- Holds a toy's arm in its torso from inside and keeps a foam brake squeezed.
- Datum: the end face of the arm's peg, which is 14 mm across.
- The peg is a tube with a 1 mm wall round a central post. The post has a hole for a 2.6 mm tapping screw, 8 mm long with a 4.9 mm head. A slot through the end of the wall is 2.6 mm wide and 2.2 mm deep.
- The torso's boss, 20.5 mm across, ends 2 mm beyond the peg's end face, toward the arm.
- Foam ring between: 20.5 mm outside, 14.4 mm inside, 3 mm thick when free.
- The arm is turned back and forth thousands of times, with up to 0.1 N m of friction. The screw must not work loose.
- Dry, indoors; 200,000 a year.

A plain washer under the screw would squeeze the foam too, but friction would turn it a little with each pose and undo the screw. So the cap has to turn with the peg.

It is a moulded ABS disc, 20.5 mm across to cover the whole foam ring, and 2 mm thick. Screwed hard against the peg's end, it leaves the foam exactly the 2 mm gap, whatever the screw's torque.

A key on its face, 2.4 mm wide, 2.1 mm long and 1.8 mm high, sits in the peg's slot with 0.1 mm on each side and 0.4 mm at its tip, so it never holds the disc off. It bears on the peg's wall at about 6.4 mm radius, so 0.1 N m puts 16 N on it, or about 3 MPa in shear. The centre hole is 2.9 mm and clears the screw.

The model, in CadQuery:

```python
"""Shoulder cap. Presses the foam washer against the body; its dog sits in the peg, so that the arm can't undo the screw.
The screw's head bears on z = 0; the peg's end face, the brief's datum, lies at z = WALL, and the dog points up into the peg"""

import cadquery as cq

WALL = 2.0
SCREW = 2.6
PEG = 14
CAP_D = 20.5
CAP_DOG = 2.4

dog = (
    cq.Workplane("XY", origin=(0, 0, WALL))
    .moveTo(PEG / 2 - 1.15, 0)
    .rect(2.1, CAP_DOG)
    .extrude(1.8, taper=1)
)

cap = (
    cq.Workplane("XY")
    .circle(CAP_D / 2)
    .circle(SCREW / 2 + 0.15)
    .extrude(WALL)
    .union(dog)
)

result = cap
```
